Six bare UV-C tubes stand in a ring round a central post on a mobile robot, and the post alone holds their upper ends. Please design it, 50 a year.

The faces of the upper and lower lamp holders must be 896 mm apart, for tubes 895 mm long. At each end the post stands in a flange socket with a 40.4 mm bore, 24 mm deep. The socket's floor lies 6 mm beyond the holders' faces, measured away from the tubes' ends toward the middle of each holder, so the floors are 908 mm apart.

Three M4 screws enter each socket from the side, 13 mm from its floor: at 30°, 90° and 150° below, and at −30°, −90° and −150° above. Inside run a 10 mm conduit, 9 mm off the axis, and six 2.5 mm leads. A hard stop puts 60 N m on the foot. The post stands in full UV-C and should send that light back into the room.

Light decides the material: polished aluminium reflects UV-C well, better than stainless steel. The sockets decide the outside, so I take 40 mm tube in 6061-T6, sawn to 908 mm. Its ends stand on the socket floors and set the distance between the lamp holders, which leaves the tubes 1 mm of play.

The wall is 4 mm. It gives each M4 screw 4 / 0.7 = 5.7 turns of thread, so no inserts are needed. The section modulus is π (40⁴ − 32⁴) / (32 x 40) = 3,710 mm³, and 60 N m makes only 16 MPa. The bore of 32 mm takes the conduit, which reaches 14 mm from the axis, with the leads beside it.

Each end has three tapped holes, 13 mm in, all on one half of the tube. The screws draw it against one side of its socket, so the 0.4 mm of play can't rattle. A jig sets the two ends' holes opposite each other.

The model, in build123d:

```python
"""Post."""

import math
from build123d import *

DECK_Z = 160
LAMP_L = 895
LAMP_PLAY = 1
HOLDER_H = 14
STAR_T = 4
TOWER_WASHER = (6.4, 12, 2)
POST_D, POST_WALL = 40, 4
FLANGE_T = 8
CROSS_Z = 21
CROSS_ANGLES = (30, 90, 150)
POST_BORE = POST_D - 2 * POST_WALL
FOOT_Z = DECK_Z + TOWER_WASHER[2] + STAR_T
HEAD_Z = FOOT_Z + 2 * HOLDER_H + LAMP_L + LAMP_PLAY
POST_L = HEAD_Z - FOOT_Z - 2 * FLANGE_T


def polar(r, angle, aside=0):
    c, s = math.cos(math.radians(angle)), math.sin(math.radians(angle))
    return r * c - aside * s, r * s + aside * c


def radial(angle, r, z):
    """A place on a round face, with Z pointing out of it."""
    return Plane((*polar(r, angle), z), x_dir=(0, 0, 1), z_dir=(*polar(1, angle), 0)).location


POST_HOLES = [(angle, CROSS_Z - FLANGE_T) for angle in CROSS_ANGLES] + [(-angle, POST_L - CROSS_Z + FLANGE_T) for angle in CROSS_ANGLES]

with BuildPart() as post:
    with BuildSketch():
        Circle(POST_D / 2)
        Circle(POST_BORE / 2, mode=Mode.SUBTRACT)
    extrude(amount=POST_L)
    with Locations(*[radial(angle, POST_D / 2, z) for angle, z in POST_HOLES]):
        Hole(2, 2 * POST_WALL)  # M4

result = post.part
```
